Lid and carrying handle of a pool cleaner turn on the same line, with one pin on each side. The pin goes in from outside, must stay put, and must come out again for repairs.

It passes these pieces, measured inward from the outer face of the first lug:
- chassis lugs at 0 to 3.6, 10 to 13.6 and 37 to 40.6 mm
- lid knuckles at 4.7 to 8.9 and 41.7 to 45.9 mm
- the handle's arm at 14.3 to 36.3 mm

Bores are 6.3 mm; the arm's widens to 6.8 mm at its inner end. All are plastic.

The full machine hangs by its handle with 200 N, so 100 N on each pin. Lid and handle swing 90° by hand. The pin lives in chlorinated water and open air. Quantity: 30,000 a year.

The arm loads the pin between two lugs whose middles are 27 mm apart. At worst 100 N sits half-way: 100 × 27 / 4 = 675 N mm, or 32 MPa in a 6 mm pin. Any stainless steel carries that; I take 316 for the chlorine. In 6.3 mm bores the pin turns freely.

A head 10 mm across and 2.5 mm high stops it at the outer lug. It needs about 7 mm of wire, 1.2 diameters, so one blow forms it. At this volume cold heading beats turning, which would cut a 10 mm bar down to 6 over most of its length.

The shank is 51 mm long. A rolled groove, 5 mm across and 0.8 mm wide, starts 47.2 mm from the head, 1.3 mm past the last knuckle. A standard clip snaps in there and pulls off again. The tip has a 0.5 mm chamfer to find the bores. After heading, the pin is tumbled and passivated.

The model, in CadQuery:

```python
"""Hinge pin."""

import cadquery as cq

PIN_D = 6
PIN_L, PIN_HEAD, PIN_GROOVE, CLIP_GROOVE_D, CLIP_T = 51, (10, 2.5), 47.2, 5, 0.7

r, groove, head = PIN_D / 2, CLIP_GROOVE_D / 2, PIN_HEAD[0] / 2
pin = (
    cq.Workplane("XZ")
    .polyline([
        (0, -PIN_L), (r - 0.5, -PIN_L), (r, 0.5 - PIN_L),
        (r, -PIN_GROOVE - CLIP_T - 0.1), (groove, -PIN_GROOVE - CLIP_T - 0.1),
        (groove, -PIN_GROOVE), (r, -PIN_GROOVE),
        (r, 0), (head, 0), (head, PIN_HEAD[1] - 0.5), (head - 0.5, PIN_HEAD[1]), (0, PIN_HEAD[1]),
    ])
    .close()
    .revolve(360, (0, 0, 0), (0, 1, 0))
)

result = pin
```
